Twelve small compression springs preload the rear bearings of a grinding spindle, and this stationary part supports and guides them. It stands in a 55.015 mm bore against a shoulder that is open to 46 mm inside; call that shoulder zero. A 38 mm shaft turns through it at 22,000 rpm. The springs are 5 mm outside and 21 mm long when free, and each gives 40 N at 16 mm. They push on a sliding ring of 40 mm bore whose face stands at 21 mm and may come 1 mm closer as the shaft moves. The springs are loaded in with the bore upright, so they must stand by themselves. Yearly need: 200 pieces, in a greased, closed space.

The springs need 16 mm between their floor and the sliding ring at 21 mm, so the floor belongs at 5 mm. A seat 20 mm long then has pockets 15 mm deep. They guide nearly the whole spring and leave the required 1 mm of travel.

Pockets are 5.3 mm across, 0.3 mm over the spring, on a 47.5 mm circle. That leaves walls of about 1.1 mm inside and outside, and puts the pocket centres over the supporting shoulder. Their floors are flat, so the ground spring ends stand square.

The outside is 54.95 mm for an easy slide into the bore. The 40 mm bore clears the shaft by 1 mm and stands inside the 46 mm opening, so a tube can push the seat out again. The load is only 12 × 40 = 480 N, so plain C45 tube is enough: turned, faced parallel and drilled, with the pocket floors then milled flat, since a drill leaves a cone.

CAD program (FreeCAD, mm):

```python
"""Spring seat."""

import math

import FreeCAD as App
import Part
from FreeCAD import Vector

EDGE = 0.5  # chamfer on edges that are handled
BEARING_D = 55
RING_D = BEARING_D - 0.05
SPRINGS, SPRING_CIRCLE = 12, 47.5
POCKET_D, POCKET_DEPTH = 5.3, 15
SPRING_RING_BORE, SPRING_SEAT_L = 40, 20


def rims(piece, *corners):
    """The circular edges at (diameter, z) corners."""
    circles = [e for e in piece.Edges if isinstance(e.Curve, Part.Circle)]
    return [e for e in circles for d, z in corners if abs(2 * e.Curve.Radius - d) < 1e-3 and (e.Curve.Center - Vector(0, 0, z)).Length < 1e-3]


seat = Part.makeCylinder(RING_D / 2, SPRING_SEAT_L)
seat = seat.cut(Part.makeCylinder(SPRING_RING_BORE / 2, SPRING_SEAT_L))
seat = seat.makeChamfer(EDGE, rims(seat, (RING_D, 0)))

pockets = []
for i in range(SPRINGS):
    angle = 2 * math.pi * i / SPRINGS
    base = Vector(
        SPRING_CIRCLE / 2 * math.cos(angle),
        SPRING_CIRCLE / 2 * math.sin(angle),
        SPRING_SEAT_L - POCKET_DEPTH,
    )
    pockets.append(Part.makeCylinder(POCKET_D / 2, POCKET_DEPTH, base))
seat = seat.cut(Part.makeCompound(pockets))

result = seat
Part.show(result)
```
